A benchtop vacuum centrifuge needs a top and sides round its chamber. Datum, mm: chamber axis at bench level; x right, y back, z up.

- Deck top z 250, sides down to z 12, over a base 345.6 wide.
- Side screws M4: z 26, y −110/80/250; front panel y −200, z 40/135.
- Bezel's edge (y, z): (−140, 250), (−140, 244), (−212, 179), then down.
- Pump hood behind: from y 272.3, top z 226.
- Chamber neck 325 across; its gasket's lip, 335 across, presses on the deck.
- Deck (x, y): hinges M4 (±90.5, 174/260); lid stop M4 (±70, 185); latch stay M4 (−146/−126, −130); vent filter, thread 13.2 (−137, 240).
- Left side (y, z): gauge port, thread 13.2 (195, 222); release plug 8 (−158, 212).
- The open lid takes 50 N, 406 from its hinge: 20 N m.
- Admit cooling air; keep deck spills out.
- An earth point; 800 a year.

The deck has to seal round the chamber, carry the lid's hinges and join three other panels. I fold it from one sheet of 1.5 mm steel DC01 and powder-coat it, so the side edges have no seam to leak.

The chamber passes through a 328 mm opening. That leaves 1.5 mm round the neck, and the gasket's lip covers the deck for 3.5 mm beyond the edge. Beside the opening 10.5 mm of deck remains. At the front the opening runs out into the bezel, and I cut off the deck's two thin tips at x ±90.

A lip folds down 23.7 mm at the rear. It closes the step to 0.3 mm above the hood and stiffens the deck just behind the hinges. Whether the deck takes the 20 N m without a lasting bend is to be tested.

Air enters through 36 slots of 14 × 5 mm in each side, none in the deck.

The folded sheet alone would let spills in. The lip ends 3 mm short of each side's inner face, which leaves two open corners 24 mm high, and the joints with the bezel and the hood stand open by 0.3 mm. So a bead of silicone sealant is laid along both joints and up both corners at assembly, and wiped flush before the gasket goes on. It has to be cut, and laid anew, whenever the bezel or the hood comes off.

Bare slots would let spills in too. The deck has no rim, so a spill runs over its side edges and down across the slots, which begin 23.5 mm below the deck. So I bond a drip strip to each side: a 10 × 10 × 1 mm plastic angle 190 mm long, centred over the slots at y −25, its lower leg standing out 5.5 mm above them. It lies in a full bed of the same sealant, so that nothing runs down behind it. The slots span 166 mm, so it reaches 12 mm past them at each end and leaves them open to the air. Over the two strips the cover is 369 mm wide.

The part in CadQuery (millimetres):

```python
"""Cover."""

import cadquery as cq

CLEAR = {3: 3.4, 4: 4.5, 5: 5.5, 6: 6.6}  # clearance holes
CLINCH = {3: 4.2, 4: 5.4, 5: 6.4}  # holes for clinch nuts and standoffs
HALF = 174.5
SEAM = -140
FLOOR = 12
DECK = 250
STEP_Y, HOOD_Z = 275, 226  # the deck steps down to the pump hood
SHEET, GAP = 1.5, 0.3  # the gaps to bezel and hood are sealed at assembly
CHEEK = [(SEAM, DECK - 6), (-212, 179)]  # the bezel meets the cover's sides
FLANGE_Y = -188
SLOTS_AT, SLOT, SLOT_PITCH, SLOT_COUNT = (-25, 203), (14, 5), (19, 14), (9, 4)  # side vents
DRIP, DRIP_T, DRIP_L, DRIP_Z = 10, 1, 190, 232  # drip strips over the side vents: leg, thickness, length, underside
TAIL_HALF = 101
HINGE_X = TAIL_HALF + 2
HINGE_Y = (167, 268)
STOP = 8
STOP_Y = 181
POST_X, STAY_Y = -155, -130
SHELL_R = 163

FILTER, GAUGE = (-137, 240), (195, 222)
RELEASE = (-158, 212)  # the plug on the bolt's release cord
# places on the sides are (y, z), those on the deck are (x, y)
AT = {
    "Stay stud": [(POST_X + x, STAY_Y) for x in (9, 29)],
    "Side screw": [(y, FLOOR + 14) for y in (-110, 80, 250)],
    "Front screw": [(FLANGE_Y - 12, z) for z in (40, 135)],
    "Hinge nut": [(s * (HINGE_X - 12.5), y) for s in (1, -1) for y in (HINGE_Y[0] + 7, HINGE_Y[1] - 8)],
    "Stop screw": [(x, STOP_Y + STOP / 2) for x in (-70, 70)],
    "Earth stud": [(-145, 80)],
}


def hood(top, start, end, lip):
    """A top with two sides, and a lip that is folded down behind them."""
    x, z, y = HALF - SHEET, top - SHEET, end + 2 * SHEET
    inner, outer = SHEET, 2 * SHEET  # bend radii
    shell = (
        cq.Workplane("XZ", origin=(0, end, 0))
        .moveTo(-HALF, FLOOR)
        .lineTo(-HALF, top - outer)
        .tangentArcPoint((outer, outer))
        .lineTo(HALF - outer, top)
        .tangentArcPoint((outer, -outer))
        .lineTo(HALF, FLOOR)
        .lineTo(x, FLOOR)
        .lineTo(x, z - inner)
        .tangentArcPoint((-inner, inner))
        .lineTo(inner - x, z)
        .tangentArcPoint((-inner, -inner))
        .lineTo(-x, FLOOR)
        .close()
        .extrude(end - start)
    )
    width = 2 * (HALF - 3 * SHEET)
    back = (
        cq.Workplane("YZ", origin=(-width / 2, 0, 0))
        .moveTo(start, top)
        .lineTo(y - outer, top)
        .tangentArcPoint((outer, -outer))
        .lineTo(y, top - lip)
        .lineTo(y - SHEET, top - lip)
        .lineTo(y - SHEET, z - inner)
        .tangentArcPoint((-inner, inner))
        .lineTo(start, z)
        .close()
        .extrude(width)
    )
    return shell.union(back)


def deck_holes(places, d):
    """Holes through the deck at these places."""
    return cq.Workplane("XY").pushPoints(places).circle(d / 2).extrude(DECK + 5)


def side_holes(places, d, reach=HALF + 5, both=False):
    """Holes through the right side, the left side (a negative reach) or both."""
    return cq.Workplane("YZ").pushPoints(places).circle(d / 2).extrude(reach, both=both)


cover = hood(DECK, CHEEK[1][0] + GAP, STEP_Y - 2 * SHEET, DECK - HOOD_Z - GAP)
cover = cover.cut(side_holes(AT["Side screw"] + AT["Front screw"], CLEAR[4], both=True))
cover = cover.cut(side_holes(AT["Earth stud"], 4))

cheeks = (
    cq.Workplane("YZ")
    .polyline([(SEAM + GAP, DECK + 1), *[(y + GAP, z) for y, z in CHEEK], (CHEEK[1][0], DECK + 1)])
    .close()
    .extrude(400, both=True)
)
cover = cover.cut(cheeks)
cover = cover.cut(deck_holes([(0, 0)], 2 * (SHELL_R + 1)))
# blunts the horns beside the chamber
cover = cover.cut(cq.Workplane("XY", origin=(0, SEAM, DECK)).box(180, 20, 10))

vents = (
    cq.Workplane("YZ")
    .center(*SLOTS_AT)
    .rarray(*SLOT_PITCH, *SLOT_COUNT)
    .slot2D(*SLOT)
    .extrude(HALF + 5, both=True)
)
cover = cover.cut(vents)

# plastic drip strips, bonded on at assembly and no part of the folded sheet
angle = [(0, 0), (DRIP, 0), (DRIP, DRIP_T), (DRIP_T, DRIP_T), (DRIP_T, DRIP), (0, DRIP)]
for s in (1, -1):
    strip = (
        cq.Workplane("XZ", origin=(0, SLOTS_AT[0] + DRIP_L / 2, 0))
        .polyline([(s * (HALF + x), DRIP_Z + z) for x, z in angle])
        .close()
        .extrude(DRIP_L)
    )
    cover = cover.union(strip)

cover = cover.cut(deck_holes(AT["Hinge nut"], CLINCH[4]))
cover = cover.cut(deck_holes(AT["Stay stud"], 4))
cover = cover.cut(deck_holes(AT["Stop screw"], CLEAR[4]))
cover = cover.cut(side_holes([RELEASE], 8, -HALF - 5))
cover = cover.cut(deck_holes([FILTER], 13.5))
cover = cover.cut(side_holes([GAUGE], 13.5, -HALF - 5))

result = cover
```
